The door of a bench instrument needs a pane through which the operator can watch sample plates. A 6 W germicidal tube burns behind it between runs, so the pane must stop 254 nm light and soften the visible glare.

The door is a flat 3 mm metal frame. Its opening is 265 x 126 mm with R10 corners; measure from the centre of that opening. The pane goes on the frame's inner face, where no screws may show from outside. Stiffening bars stand 138.5 mm to the left and right, a steel bar begins 71 mm above, and the sill's nose lies 74.5 mm below.

A hand may push the pane from outside with 10 N. It is wiped with disinfectant. We build 200 doors a year.

Polycarbonate absorbs 254 nm light and doesn't splinter, and a smoked tint takes care of the glare. Glass would do the first job too, but is heavier on a door and can break.

The pane is held by double-sided tape, so it needs no holes. It laps the opening by 5.5 mm all round, which makes it 276 x 137 mm. The corners are R15.5, the opening's 10 plus the lap, so the tape band keeps its width round them. The sides end 0.5 mm short of the stiffening bars.

A 10 N push pulls on about 4,300 mm² of tape, only 2.3 kPa on average. The pane is routed from 3 mm sheet.

CAD program (CadQuery, mm):

```python
"""Window."""

import cadquery as cq

WINDOW = (265, 126)
WINDOW_R = 10
PANE_LAP = 5.5
PANE_T = 3

result = (
    cq.Workplane("XY")
    .rect(WINDOW[0] + 2 * PANE_LAP, WINDOW[1] + 2 * PANE_LAP)
    .extrude(PANE_T)
    .edges("|Z")
    .fillet(WINDOW_R + PANE_LAP)
)
```
